- A field robot's camera arm has two upright side plates with their inner faces 299 mm apart. Keep them from sliding up and down past each other at one station along the arm.
- Datum: midway between the plates, at mid-height of the station.
- Two welded cross tubes, 20 mm in diameter, join the plates there, with their axes 110.5 mm above and below the datum. The new part shares their vertical plane.
- Each plate has a window between the tubes: its metal ends 23 mm from each tube's axis.
- With one camera wing folded and the other out, the arm is twisted by 22 N m, and by twice that on bumps. That pushes one plate up and the other down with 147 N.
- Either wing may be the folded one.
- The arm is a weldment in aluminium 6061 and works outdoors.
- Ten a year.

Two cross tubes and two plates make a rectangle that can lean over; one diagonal stops it. I run a solid 6 mm rod of 6061-T6 from low on one plate to high on the other and weld it at both ends.

Each end sits 16 mm from the nearer tube's axis, which leaves 2.4 mm between them at the plate, and 3.4 mm from the rod to the window's edge for the weld. The rod then rises 189 mm over 299 mm, so it is 354 mm long and slopes at 32.3°.

Along this slope, 147 N becomes 147 / sin 32.3° = 275 N, as push or as pull. Push decides the diameter: with ends free to turn, a 6 mm rod buckles at about 345 N, and a 5 mm one at half of that. The welded ends add a margin.

The saw cuts both ends at 32.3°, parallel to each other, so that they lie flat on the plates.

The model, in FreeCAD:

```python
"""Fourth brace, drawn upright along z with the datum at its middle; in the arm it slopes at 32.3 degrees from level."""

import math
import FreeCAD as App
import Part
from FreeCAD import Vector

CHASSIS_HALF = 148
ARM_CHORD = 23
ARM_SHIM = (55, 195, 1.5)  # between the chassis and each side plate; the last number is its thickness
ARM_IN = CHASSIS_HALF + ARM_SHIM[2]
ARM_ARCH_Z = 754
ARM_FIRST, ARM_PITCH = -1560, 203
ARM_TOP, ARM_BOTTOM = (1066, 17, 7), (945, 42, 6)  # first cross tube's height, fall to the next, count
BRACE_D = 6
BRACE_SHIFT = 16


def arm_tubes(row):
    return [(ARM_FIRST + k * ARM_PITCH, max(row[0] - k * row[1], ARM_ARCH_Z + ARM_CHORD)) for k in range(row[2])]


def brace_rise(station):
    return arm_tubes(ARM_TOP)[station][1] - arm_tubes(ARM_BOTTOM)[station][1] - 2 * BRACE_SHIFT


def brace_cut(station):
    """Length and mitre of the diagonal at a station of the arm."""
    return math.hypot(2 * ARM_IN, brace_rise(station)), math.degrees(math.atan2(brace_rise(station), 2 * ARM_IN))


station = 4

length, mitre = brace_cut(station)
brace = Part.makeCylinder(BRACE_D / 2, length + 2 * BRACE_D, Vector(0, 0, -length / 2 - BRACE_D))

slope = BRACE_D * math.tan(math.radians(mitre))
profile = Part.makePolygon([
    Vector(-BRACE_D, -BRACE_D, -length / 2 - slope),
    Vector(BRACE_D, -BRACE_D, -length / 2 + slope),
    Vector(BRACE_D, -BRACE_D, length / 2 + slope),
    Vector(-BRACE_D, -BRACE_D, length / 2 - slope),
    Vector(-BRACE_D, -BRACE_D, -length / 2 - slope),
])
brace = brace.common(Part.Face(profile).extrude(Vector(0, 2 * BRACE_D, 0)))

result = brace
Part.show(result)
```
